A robot arm and its stand, about 230 kg together, rest on one plate on a bare concrete workshop floor. A column of 200 mm square steel tube with 8 mm walls, closed at its top, rises from the plate's centre and is joined to it all round; when the arm runs into a stop, the column brings down a tipping moment of up to 3 kNm in any direction. M16 expansion anchors with 30 mm washers hold the plate down and may sit anywhere clear of the column within 700 × 700 mm; coolant splashes the floor, and 200 plates are needed a year.

The plate has to spread a tipping moment to the anchors and weld well to the column, so I take S235, laser-cut and painted after welding.

It is 600 mm square with the anchors on a 530 mm square, which leaves 35 mm to the edge for the washers. Tipped across its diagonal, one anchor pulls 3,000 / 0.75 = 4 kN. Tipped square on, two anchors pull 5.7 kN together, 165 mm from the column's face, which makes 934 Nm. If only a strip as wide as the column bears that, 15 mm of thickness sees 125 MPa, about half of yield.

The four holes are 18 mm, for M16. The column is shut at its top, so a 60 mm hole in the middle lets hot air out while the last seam is welded.

The part in CadQuery (millimetres):

```python
"""Floor plate."""

import cadquery as cq

CLEAR = {3: 3.4, 4: 4.5, 5: 5.5, 6: 6.6, 8: 9, 10: 11, 16: 18}
FLOOR_W = 600
FLOOR_T = 15
ANCHOR_PITCH = 530
VENT_D = 60

result = (
    cq.Workplane("XY")
    .rect(FLOOR_W, FLOOR_W)
    .extrude(FLOOR_T)
    .edges("|Z")
    .fillet(4)
    .faces(">Z")
    .workplane(origin=(0, 0, FLOOR_T))
    .rarray(ANCHOR_PITCH, ANCHOR_PITCH, 2, 2)
    .hole(CLEAR[16])
    .faces(">Z")
    .workplane(origin=(0, 0, FLOOR_T))
    .hole(VENT_D)
)
```
